Needed: 30 a year of the driving gear between two water-jet rotors.

It turns on an upright axis at 1,500 rpm and drives a gear on each side. It is assembled at 20 °C, but the case can reach 80 °C.

- Driven gears: steel, module 2, 40 teeth, 20° pressure angle, 12 mm wide, teeth thinned by 0.1 mm. Their axes are 85 mm away on either side, in an aluminium case.
- The rotors must turn faster than this gear, at about 1,690 rpm.
- Hub: steel, 12 mm long. It has a 25.9 mm spigot, 8 mm long, and above it a 44 mm flange, 4 mm thick, with four M4 threads on a 35 mm circle.
- Case room: 98 mm across.
- If one rotor jams, the other sees nothing and the jammed one gets 4 N m.
- Teeth must never bind, hot or cold. Some damp gets in.

Speed and centre distance settle the teeth: 1,690 / 1,500 × 40 is 45, and 2 × (45 + 40) / 2 gives the 85 mm.

A jammed rotor puts 4 N m / 0.04 m = 100 N on a tooth. Over 12 mm of width that is about 10 MPa of bending, which acetal can bear, and it doesn't rust. I turn, drill and hob it.

Heat is the real problem. Over 60 K the gear's radius grows about 0.30 mm and the steel gear's 0.03, while the case moves the axes apart by only 0.12. The teeth close in by 0.21 mm, which takes 2 × tan 20° × 0.21 = 0.15 mm of backlash. I therefore thin the teeth by 0.3 mm. With the mating gear's 0.1 this makes 0.4 cold, and leaves room for swelling in the damp.

The 26 mm bore centres on the spigot. A 44.5 mm recess sinks the flange flush, over an 8 mm web with four 4.1 mm screw holes.

The part in build123d (millimetres):

```python
"""Centre gear."""

from math import acos, cos, degrees, pi, radians, sin, tan
from build123d import *

def polar(r, angle, centre=(0, 0)):
    return (centre[0] + r * cos(radians(angle)), centre[1] + r * sin(radians(angle)))


def circle_of(r, count, first=0, centre=(0, 0)):
    return [polar(r, first + k * 360 / count, centre) for k in range(count)]


BACKLASH = 0.1
ROTOR_M = 2
CENTRE_Z = 45
ROTOR_GEAR_W = 12
CENTRE_HUB_D, CENTRE_FLANGE, CENTRE_SCREWS = 26, (44, 4), circle_of(17.5, 4, 45)  # the steel hub of the acetal gear
CENTRE_BACKLASH = 0.3  # its teeth are so much thinner, as it outgrows the case when the jets warm both
UP, DOWN = (Align.CENTER, Align.CENTER, Align.MIN), (Align.CENTER, Align.CENTER, Align.MAX)
Z = Vector(0, 0, 1)
CUT = Mode.SUBTRACT


def on_top(points, z):
    return [Pos(x, y, z) for x, y in points]


def rod(d, z0, z1, at=(0, 0), mode=Mode.ADD):
    with Locations((*at, z0)):
        Cylinder(d / 2, z1 - z0, align=UP, mode=mode)


def drill(places, d, depth):
    with Locations(*places):
        Cylinder(d / 2, depth, align=DOWN, mode=CUT)


def gear(module, teeth, backlash=BACKLASH, room=0):
    """Involute teeth of 20 degrees, the first one on +x; room at tips and roots makes the hole for a spline."""
    pitch_r = module * teeth / 2
    base, tip, root, blend = pitch_r * cos(radians(20)), pitch_r + module + room, pitch_r - 1.25 * module + room, 0.3 * module
    involute = lambda r: degrees(tan(a := acos(min(base / r, 1))) - a)
    half = lambda r: degrees((pi * module / 2 - backlash) / (2 * pitch_r)) + involute(pitch_r) - involute(r)
    low = root + 1.3 * blend
    flank = [(root, half(low) + degrees(blend / root)), (root + 0.35 * blend, half(low) + degrees(0.35 * blend / root))]
    flank += [(r, half(r)) for r in (low, (low + pitch_r) / 2, pitch_r, pitch_r + module / 2, tip)]
    edges = []
    for k in range(teeth):
        rise, fall = ([polar(r, 360 * k / teeth + s * a) for r, a in flank] for s in (-1, 1))
        edges += [Edge.make_three_point_arc(*side[i : i + 3]) for side in (rise, fall) for i in (0, 2, 4)]
        edges += [Edge.make_three_point_arc(rise[-1], polar(tip, 360 * k / teeth), fall[-1])]
        edges += [Edge.make_line(fall[0], polar(root, 360 * (k + 1) / teeth - flank[0][1]))]
    face = Face(Wire(edges))
    return face if face.normal_at().Z > 0 else -face


def raised(face, z0, z1, mode=Mode.ADD):
    extrude(Pos(0, 0, z0) * face, z1 - z0, dir=Z, mode=mode)


CENTRE_WEB = ROTOR_GEAR_W - CENTRE_FLANGE[1]

with BuildPart() as wheel:
    raised(gear(ROTOR_M, CENTRE_Z, CENTRE_BACKLASH), 0, ROTOR_GEAR_W)
    rod(CENTRE_HUB_D, 0, ROTOR_GEAR_W, mode=CUT)
    rod(CENTRE_FLANGE[0] + 0.5, CENTRE_WEB, ROTOR_GEAR_W, mode=CUT)
    drill(on_top(CENTRE_SCREWS, CENTRE_WEB), 4.1, CENTRE_WEB)

result = wheel.part
```
